Each drive wheel of a cleaning robot needs a body that joins its soft tyre to the axle. Axial positions are from the wheel's mid-plane, positive toward the gearbox.

- The tyre is 66 mm across and 21 mm wide. It is bonded round the part and needs at least 3 mm for rubber and tread.
- The steel axle ends at −5.6 mm in a hexagon, 5 mm across flats and 7.3 mm long, tapped M3 to a depth of 7 mm. Behind the hexagon, from +1.7 mm, it is round and 5.95 mm across.
- A fixed bearing housing, 13.6 mm across, reaches into the wheel as far as +2.0 mm.
- Torque up to 0.6 N m, and a wheel load up to 13 N.
- The wheel must come off its axle with a screwdriver, from the side away from the gearbox. Nothing may project beyond the tyre's outer side.
- Hair and grit are common.
- 200,000 are needed a year.

The bearing housing enters the wheel, so the hub is a cup, open toward the gearbox. Its rim has a radius of 29.6 mm at the open side, which leaves 3.4 mm for the tyre and its tread. I choose ABS because it moulds accurately and TPE grades bond to it, so the tyre can be moulded straight on.

The outer face is 2 mm thick and the rim 1.6 mm. Six spokes, 1.3 mm thick, tie the rim to the middle boss. They stop at −2 mm, well clear of the housing, and the boss stops 0.2 mm short of it. Corners at the floor are rounded.

A hexagonal socket takes the torque. Counting half of each flat, 0.6 N m gives about 600 / (6 × 0.96 × 1.44 × 7.1) = 10 MPa on average and twice that at the corners, which ABS bears. An M3 screw clamps 1.8 mm of hub against the axle's end, with its head sunk below the face. The boss runs to +1.8 mm, but the axle's round shank begins at +1.7 mm and is too wide for the socket, so with a plain end the hub would stop 0.1 mm short of its seat. A round recess in the boss's end, 6.4 mm across and 0.3 mm deep, clears the shank by 0.2 mm and leaves the 7.1 mm of socket counted above; the ring left round it keeps the 0.2 mm gap to the housing.

The model, in CadQuery:

```python
"""Wheel hub. Open toward the gearbox, which lies at +z."""

import math
import cadquery as cq

DRAFT = 0.6  # degrees, on every moulded wall
SLOPE = math.tan(math.radians(DRAFT))
WALL = 2
THIN = 1.6  # rim
CLEAR = 3.2
HEX_AF = 5
TYRE_W = 21
RIM_R = 29.6
HUB_SEAT = -5.6
HUB_SPOKE_TOP = -2
AXLE_HEX_L = 7.3
RECESS_D, RECESS_H = 6.4, 0.3  # in the boss's end, clears the axle's round shank


def turned(*points):
    """A solid of revolution about z through points (radius, height)."""
    return cq.Workplane("XZ").polyline(points).close().revolve(360, (0, 0), (0, 1))


half, end = TYRE_W / 2, HUB_SEAT + AXLE_HEX_L + 0.1
floor = WALL - half
sink_top = HUB_SEAT - 1.8

hub = turned(
    (0, -half),
    (RIM_R - SLOPE * TYRE_W, -half),
    (RIM_R, half),
    (RIM_R - THIN, half),
    (RIM_R - THIN - SLOPE * (half - floor), floor),
    (9.6 / 2 + SLOPE * (end - floor), floor),
    (9.6 / 2, end),
    (0, end),
)

spoke_x0, spoke_x1 = 4, RIM_R - 1
spokes = (
    cq.Workplane("XY", origin=(0, 0, 1 - half))
    .polarArray((spoke_x0 + spoke_x1) / 2, 0, 360, 6)
    .rect(spoke_x1 - spoke_x0, 1.3)
    .extrude(HUB_SPOKE_TOP - (1 - half), taper=DRAFT)
)
hub = hub.union(spokes)

# corners of the pockets between the spokes: round the floor and up the spokes' ends
hub = (
    hub.edges()
    .filter(lambda e: floor - 0.01 < e.Center().z < HUB_SPOKE_TOP - 1)
    .fillet(THIN / 2)
)

bore = turned(
    (0, -half),
    (6.6 / 2, -half),
    (6.6 / 2 - SLOPE * (sink_top + half), sink_top),
    (CLEAR / 2, sink_top),
    (CLEAR / 2, end - RECESS_H),
    (RECESS_D / 2 - SLOPE * RECESS_H, end - RECESS_H),
    (RECESS_D / 2, end),
    (0, end),
)
axle_hex = (
    cq.Workplane("XY", origin=(0, 0, end))
    .polygon(6, 2 * (HEX_AF + 0.18) / math.sqrt(3))
    .extrude(HUB_SEAT - end, taper=DRAFT)
)

result = hub.cut(bore).cut(axle_hex)
```
